The steering electronics of a drone, with compass and radio, must sit high in the bow, away from the motor. We need their support.

Datum: on the centre line under the middle of the board, at the support's own underside; x aft, z up, mm.
- Board: 76 x 58, under 100 g, on four 8 mm standoffs at 68 x 50. Nothing magnetic near it.
- The bow is filled with foam up to x 58. A pocket in it, 62 wide, begins at x -41. It has a groove in each side, 72.6 across both, from z 0 to z 2.6.
- The only firm point is a post with an M6 stud at x 70; its shoulder is at z -124.3. The post is bolted to the support at the bench and goes in with it; one screw from outside, up through the keel, then holds it.
- The battery seat begins at x 86.

It comes in from aft, through a 150 mm hatch, and can't be reached from ahead. Expect waves, damp and salt. 300 off each year.

The firm point lies 132 mm below the board and behind it, so the support is a shelf on a mast. Both come from one strip of 2 mm 5052-H32, which is not magnetic and stands damp salt air. It is laser-cut and bent twice.

The shelf is 82 x 72 mm. Its edges run in the foam's grooves with 0.6 mm of play in width and height. They carry no fixing; they only guide the shelf in and stop it swaying. The corners are cut off by 4 mm, so it finds the grooves although nobody can see or reach them.

Behind the shelf the sheet narrows to 24 mm, turns down as the mast and turns forward again as a foot with a 6.4 mm hole for the stud. Mast and foot lie between x 60 and x 83, clear of the foam by 2 mm and of the battery seat by 3 mm.

Four 4.2 mm holes take pressed-in standoffs, so the board is screwed on from above at the bench.

The model, in CadQuery:

```python
"""Pilot hanger.  Its mast stands on a keel post of its own, and one keel screw holds it;
two grooves in the bow's foam only guide the shelf and keep it from swaying"""

import cadquery as cq

LENGTH = 1286
WALL = 4
BODY = [(0, 10, 219, 229, 239), (70, 34, 193, 226, 259), (170, 66, 166, 225, 284), (290, 89, 152, 229, 308),
        (450, 98, 150, 233, 320), (700, 99, 151, 236, 322), (900, 101, 151, 233, 313), (1050, 89, 148, 217, 287),
        (1180, 66, 144, 196, 249), (LENGTH, 36, 152, 183, 212)]
SHEET_T = 2
SHEET_R = 2
HANGER_SCREW = 607
POST_D = 18
POST_H = 15.2
KEEL_WASHER = (5, POST_D, 2)
POST_SQUEEZE = 0.2
HANGER_FRONT = 496
HANGER_BACK = 620
HANGER_FOOT = 597
HANGER_Z = 296
HANGER_W = 72
MAST_W = 24
PILOT_X, PILOT_SIZE, PILOT_HOLES = 537, (76, 58), (68, 50)


def faired(rows, x):
    """The sizes at station x, on curves that pass through the rows and never overshoot them."""
    rates = [[(v - u) / (b[0] - a[0]) for u, v in zip(a, b)] for a, b in zip(rows, rows[1:])]
    slopes = [rates[0], *([2 * p * q / (p + q) if p * q > 0 else 0 for p, q in zip(a, b)] for a, b in zip(rates, rates[1:])), rates[-1]]
    k = max(0, sum(r[0] <= x for r in rows[:-1]) - 1)
    h = rows[k + 1][0] - rows[k][0]
    t = (x - rows[k][0]) / h
    return [(1 + 2 * t) * (1 - t) ** 2 * a + t * (1 - t) ** 2 * h * p + t * t * (3 - 2 * t) * b + t * t * (t - 1) * h * q
            for a, b, p, q in zip(rows[k], rows[k + 1], slopes[k], slopes[k + 1])][1:]


def keel_z(x):
    return faired(BODY, x)[1]


CLINCH_HOLE, POST_HOLE = {3: 4.2, 4: 5.4}, 6.4
HANGER_END, MAST_H = HANGER_BACK - SHEET_T - SHEET_R - PILOT_X, HANGER_Z - (keel_z(HANGER_SCREW) + WALL + KEEL_WASHER[2] - POST_SQUEEZE + POST_H)  # where the mast's bends begin; from shelf to foot


def hanger_shelf():
    front = HANGER_FRONT - PILOT_X
    length = PILOT_SIZE[0] + 6
    arm = cq.Workplane("XY").center(HANGER_END / 2, 0).rect(HANGER_END, MAST_W).extrude(SHEET_T)
    return (
        cq.Workplane("XY")
        .center(front + length / 2, 0)
        .rect(length, HANGER_W)
        .extrude(SHEET_T)
        .edges("|Z")
        .chamfer(4)
        .union(arm)
        .faces(">Z")
        .workplane(origin=(0, 0, 0))
        .rarray(*PILOT_HOLES, 2, 2)
        .hole(CLINCH_HOLE[3])
    )


outer_r = SHEET_R + SHEET_T
mast = (
    cq.Workplane("XZ")
    .moveTo(HANGER_FOOT - PILOT_X, -MAST_H)
    .hLineTo(HANGER_END)
    .tangentArcPoint((outer_r, outer_r))
    .vLineTo(SHEET_T - outer_r)
    .tangentArcPoint((-outer_r, outer_r))
    .hLine(-3)
    .vLine(-SHEET_T)
    .hLineTo(HANGER_END)
    .tangentArcPoint((SHEET_R, -SHEET_R))
    .vLineTo(SHEET_T - MAST_H + SHEET_R)
    .tangentArcPoint((-SHEET_R, -SHEET_R))
    .hLineTo(HANGER_FOOT - PILOT_X)
    .close()
    .extrude(MAST_W / 2, both=True)
)
post_hole = (
    cq.Workplane("XY", origin=(HANGER_SCREW - PILOT_X, 0, -MAST_H))
    .circle(POST_HOLE / 2)
    .extrude(SHEET_T)
)

result = hanger_shelf().union(mast).cut(post_hole)
```
